This is the body of a control box that stands on a vibrating steel base indoors. Plates made to suit close its top and bottom, and a removable cover closes its front. On the back wall it carries four circuit boards of 130 by 100 mm, in two rows, with centres 136 mm apart across and 110 mm up; each has six fixings, in two rows 90 mm apart, at a pitch of 60 mm along the row. Below them sit a power supply (120 wide, 110 high, 60 deep), a relay (60, 100, 80), a circuit breaker (36, 100, 70) and an earth stud. Terminals add 10 mm to each depth. A stop button 64 mm square goes on the left side. Two M6 screws, one 40 mm above the other, pass through the wall into the back of each unit and of the button, whose cable passes midway between them. Everything must go in and out through the front. One is needed.

One sheet can form the back, both sides and two front lips, which leaves only the end plates to weld. The tray is 3 mm S235, cut by laser and folded four times with a 4 mm inside radius.

- Width 340 mm: the boards span 266, and the lips leave an opening of 280, so each board passes straight in.
- Depth 120 mm: 117 from the back wall to the cover, which lies on the lips. That leaves 27 mm for wires in front of the relay's terminals.
- Height 400 mm: two rows of boards above one row of units.

The 30 mm lips stiffen the open front and take the cover's four M3 screws, in threads cut straight into the sheet. The back has 24 reamed holes of 4.2 mm for pressed standoffs, and plain 6.6 mm holes for the units and the earth stud. The threads and reamed holes are made in a jig after folding.

CAD program (CadQuery, mm):

```python
"""Box tray."""

import cadquery as cq

SIDES = (1, -1)
CLEAR = {3: 3.2, 4: 4.5, 5: 5.5, 6: 6.6, 8: 9, 10: 11, 12: 13.5, 14: 16, 16: 17.5, 20: 22, 24: 26}
BUTTON_HOLE = 10
UNIT_SCREWS = 40
ON_BASE = (True, True, False)


def corners(width, height):
    return [(u * width / 2, v * height / 2) for u in SIDES for v in SIDES]


def pair(x, y, pitch=UNIT_SCREWS):
    return [(x, y + end * pitch / 2) for end in SIDES]


BOX_W, BOX_D, BOX_H, BOX_LIP, BOX_T = 340, 120, 400, 30, 3  # the servo box
BEND_RADIUS = 4  # inside
BOX_SCREWS = [(x, BOX_H / 2 + z) for x, z in corners(BOX_W - BOX_LIP - 6, BOX_H - 60)]
BOARD_HOLES = corners(120, 90) + pair(0, 0, 90)
BOARD_AT = [(x, 270 + z) for x, z in corners(136, 110)]
SUPPLY_AT = (-55, 80)
RELAY_AT = (43, 80)
BOX_BUTTON_Z = 300
BREAKER_AT = (100, 80)
EARTH_AT = (105, 152)

# the bent sheet, open at the front between the lips
inside = (
    cq.Workplane("XY")
    .box(BOX_W - 2 * BOX_T, BOX_D - 2 * BOX_T, BOX_H, centered=ON_BASE)
    .edges("|Z")
    .fillet(BEND_RADIUS)
)
opening = (
    cq.Workplane("XY", origin=(0, -BOX_D / 2, 0))
    .box(BOX_W - 2 * BOX_LIP, 4 * BOX_T, BOX_H, centered=ON_BASE)
)
tray = (
    cq.Workplane("XY")
    .box(BOX_W, BOX_D, BOX_H, centered=ON_BASE)
    .edges("|Z")
    .fillet(BEND_RADIUS + BOX_T)
    .cut(inside)
    .cut(opening)
)

# M3 screws in the lips
tray = (
    tray.copyWorkplane(cq.Workplane("XZ", origin=(0, BOX_T - BOX_D / 2, 0)))
    .pushPoints(BOX_SCREWS)
    .circle(3 / 2)
    .cutBlind(BOX_T)
)

# boards and units on the back
back = cq.Workplane("XZ", origin=(0, BOX_D / 2, 0))
tray = (
    tray.copyWorkplane(back)
    .pushPoints([(x + u, z + v) for x, z in BOARD_AT for u, v in BOARD_HOLES])
    .circle(4.2 / 2)
    .cutBlind(BOX_T)
    .copyWorkplane(back)
    .pushPoints([EARTH_AT, *pair(*SUPPLY_AT), *pair(*RELAY_AT), *pair(*BREAKER_AT)])
    .circle(CLEAR[6] / 2)
    .cutBlind(BOX_T)
)

# a switch's cable and its two screws
side = cq.Workplane("YZ", origin=(-BOX_W / 2, 0, 0))
tray = (
    tray.copyWorkplane(side)
    .pushPoints([(0, BOX_BUTTON_Z)])
    .circle(BUTTON_HOLE / 2)
    .cutBlind(BOX_T)
    .copyWorkplane(side)
    .pushPoints(pair(0, BOX_BUTTON_Z))
    .circle(CLEAR[6] / 2)
    .cutBlind(BOX_T)
)

result = tray
```
